- Fixes a hollow-shaft servo motor to the back of a strain-wave reducer, in line with it. A robot arm has two such drives.
- Datum: the reducer's back face.
- Reducer: pilot Ø85, 2 high; four M5 threads on Ø100, 10 deep; its shaft stands 12 out of the face.
- Motor: flange 90 square, 8 thick; pilot Ø80, 3 high; four holes for M6 on Ø100; its shaft stands 15 out of the flange. The shafts must not touch.
- A coupling of Ø55 turns round both shafts.
- This piece stands in an opening of Ø118.
- Loads: 7.2 N·m of motor torque, and a motor of 2.8 kg that hangs on it in any position.
- The motor must come off while this piece stays.
- 400 a year.

The shafts set the length: 12 + 15 mm, and 1 mm between their ends, makes 28. The rest is a plain ring that centres on both pilots, so I turn it from 6061-T6 tube.

It is Ø114 outside, which leaves 2 mm all round in the opening. The bore is Ø80 for the motor's pilot and opens to Ø85 over the last 2.2 mm for the reducer's, 0.2 mm deeper than that pilot is high, so the faces meet. The coupling has 12.5 mm of air round it.

Both bolt patterns lie on Ø100, so I turn them 45° apart. Four M5 × 30 screws hold the ring to the reducer. Their heads are sunk 5.5 mm, which puts 7.5 mm of thread into the reducer. They lie beside the motor's square flange, 0.75 mm clear of its edges. The motor has its own M6 threads, 14 mm deep, and comes off without loosening the ring.

The part in OpenSCAD (millimetres):

```openscad
// Large adapter. It serves both waist and shoulder.

$fn = 96;

PITCH = 1;  // M6, ISO 261 coarse thread
CLEARANCE = 5.5;  // M5, ISO 273 medium hole
CAP_HEAD = 8.5;  // M5, ISO 4762: across

LEAD = 0.5;
PILOT_ROOM = 0.2;  // under each pilot, so that the screwed faces seat
SHAFT_OUT = 12;
SHAFT_GAP = 1;
INPUT_PILOT_H = 2;

// reducer
reducer_pilot = 85;
reducer_bolt = 5;
adapter_circle = 100;

// motor
motor_pilot = 80;
motor_circle = 100;
motor_bolt = 6;
motor_shaft = 15;  // length

flange = 114;
screw = 30;  // length of the adapter's screws
adapter_t = SHAFT_OUT + SHAFT_GAP + motor_shaft;
grip = screw - 1.5 * reducer_bolt;
tap_depth = 14;
under = 3;  // pitches of drilled hole under a blind thread

eps = 0.01;

module ring(d, count, start = 0) {
    for (k = [0 : count - 1])
        rotate([0, 0, start + 360 * k / count])
            translate([d / 2, 0, 0])
                children();
}

// A hole that goes up from the motor's face.
module hole(d, depth) {
    translate([0, 0, -adapter_t - eps])
        cylinder(d = d, h = depth + eps);
}

// The ring between reducer and motor, which centres on the pilots of both.
module adapter_profile() {
    back = -adapter_t;
    bore = motor_pilot / 2;
    pilot = reducer_pilot / 2;
    nose = flange / 2;
    recess = -INPUT_PILOT_H - PILOT_ROOM;
    polygon([
        [bore, back + LEAD], [bore + LEAD, back],
        [nose - LEAD, back], [nose, back + LEAD],
        [nose, -LEAD], [nose - LEAD, 0],
        [pilot + LEAD, 0], [pilot, -LEAD],
        [pilot, recess], [bore, recess]
    ]);
}

// The counterbores and holes for its own screws, and the motor's threads.
module adapter_holes() {
    ring(adapter_circle, 4) {
        hole(CAP_HEAD + 0.5, adapter_t - grip);
        hole(CLEARANCE, adapter_t + eps);
    }
    ring(motor_circle, 4, 45) {
        hole(motor_bolt, tap_depth);
        hole(motor_bolt - PITCH, tap_depth + under * PITCH);
    }
}

difference() {
    rotate_extrude($fn = 288)
        adapter_profile();
    adapter_holes();
}
```
